Needed: the middle member of a toy's two-stage reduction, 100,000 a year. It takes its drive from a worm and passes it to a larger gear. Heights are measured from the worm's axis.

- Worm: acetal, single start, module 0.4, pitch diameter 4 mm, lead angle 5.7°, 6.8 mm from this part's axis. Ratio 24 to 1.
- Driven gear: acetal, 40 teeth of module 0.4, shifted by −0.2 module, outside diameter 16.84 mm. Its axis is 10 mm away and its teeth run from 5.2 to 7.4 mm up. It can drop by 0.45 mm. Ratio 4 to 1.
- Bearing: a fixed steel pin of 1.5 mm, between end faces at −1.6 and 8.1 mm.
- Speed about 580 rpm; at most 13 mN m at the driven gear.
- Greased, in a plastic housing whose bearings have some play.

The ratios fix 24 teeth for the worm and a pinion of 10 for the gear. Both are moulded in one piece, so nothing can slip between them. PA6 runs well against the acetal of both neighbours. At 13 mN m the pinion's teeth carry 13 / 8 = 1.6 N.

The wheel is 3 mm wide, centred on the worm. Its teeth are straight, which a lead angle under 6° allows, so the part leaves a plain mould along its axis.

A hub of about 5.1 mm joins wheel and pinion. It ends at 4.4 mm, which clears the driven gear by 0.35 mm when that drops. The pinion runs from there to 7.9 mm and covers the gear's full width in both positions. Its profile is shifted outwards by 0.3 module, which thickens the roots of its few teeth.

The bore has 0.1 mm of play on the pin, and the ends have 0.3 mm in all.

The part in build123d (millimetres):

```python
"""Worm wheel."""

import math
from functools import cache
from build123d import *

DRAFT = 1
LEAD_IN = 0.3
MODULE, BACKLASH = 0.4, 0.1
PINION_FORM = (0.3, 0.9, 1.55)
WHEEL_TEETH = 24
PINION_TEETH = 10
DRIVE_Z = 38  # the motor's axis and the gearbox's seam
WHEEL_W = 3
GEAR_Z = 43.2
ROOF_Z = 47.3  # inside of the gearbox's cover
WHEEL_PIN = (1.5, 14)
PIN_PLAY = 0.1
LEAD = math.pi * MODULE
UP = (0, 0, 1)
DOWN = (0, 0, -1)


def both(half):
    return (-half, half)


def post(at, way, d, length, draft=DRAFT):
    """A round post or hole that starts with the diameter d and widens by its draft."""
    plane = Plane(origin=at, z_dir=way)
    return Solid.make_cone(d / 2, d / 2 + length * math.tan(math.radians(draft)), length, plane) if draft else Solid.make_cylinder(d / 2, length, plane)


def bore(at, way, d, length, lead=LEAD_IN):
    """A straight hole with a lead-in at its mouth."""
    return turned([(0, 0), (d / 2 + lead, 0), (d / 2, lead), (d / 2, length), (0, length)], Plane(origin=at, z_dir=way))


def turned(profile, at=Plane.XY):
    """A body of revolution from its corners, as radius and height."""
    return at * Solid.revolve(Face(Wire.make_polygon([(r, 0, z) for r, z in profile])), 360, Axis.Z)


def gear_outline(teeth, shift=0.0, addendum=1.1, dedendum=1.25):
    """Involute teeth of 20 degrees, the first on +x. They are long, to stay in mesh over the play of moulded bearings."""
    pitch, pressure = MODULE * teeth / 2, math.radians(20)
    base, tip, root = pitch * math.cos(pressure), pitch + MODULE * (addendum + shift), pitch - MODULE * (dedendum - shift)
    involute = lambda a: math.tan(a) - a
    half = lambda r: (LEAD / 2 + 2 * shift * MODULE * math.tan(pressure) - BACKLASH / 2) / (2 * pitch) + involute(pressure) - involute(math.acos(min(base / r, 1)))
    at = lambda r, a: Vector(r * math.cos(a), r * math.sin(a))
    radii, edges = (root, base, (base + tip) / 2, tip), []
    for k in range(teeth):
        turn = math.tau * k / teeth
        rising, falling = ([at(r, turn + side * half(r)) for r in radii] for side in both(1))
        edges += [Edge.make_line(*rising[:2]), Edge.make_three_point_arc(*rising[1:]), Edge.make_line(rising[3], falling[3]), Edge.make_three_point_arc(*falling[:0:-1]),
                  Edge.make_line(*falling[1::-1]), Edge.make_line(falling[0], at(root, turn + math.tau / teeth - half(root)))]
    return Wire(edges)


@cache
def make_worm_wheel():
    """The wheel and its pinion, in one. The worm's lead angle is under 6 degrees, so it runs in straight teeth."""
    neck = GEAR_Z - 0.8 - DRIVE_Z
    with BuildPart() as wheel:
        with BuildSketch():
            add(Face(gear_outline(WHEEL_TEETH)))
        extrude(amount=WHEEL_W / 2, both=True)
        add(post((0, 0, neck), DOWN, 5.1, neck))
        with BuildSketch(Plane.XY.offset(neck)):
            add(Face(gear_outline(PINION_TEETH, *PINION_FORM)))
        extrude(amount=ROOF_Z - 1.4 - DRIVE_Z - neck)
        add(bore((0, 0, -WHEEL_W / 2), UP, WHEEL_PIN[0] + PIN_PLAY, WHEEL_PIN[1]), mode=Mode.SUBTRACT)
    return wheel.part


result = make_worm_wheel()
```
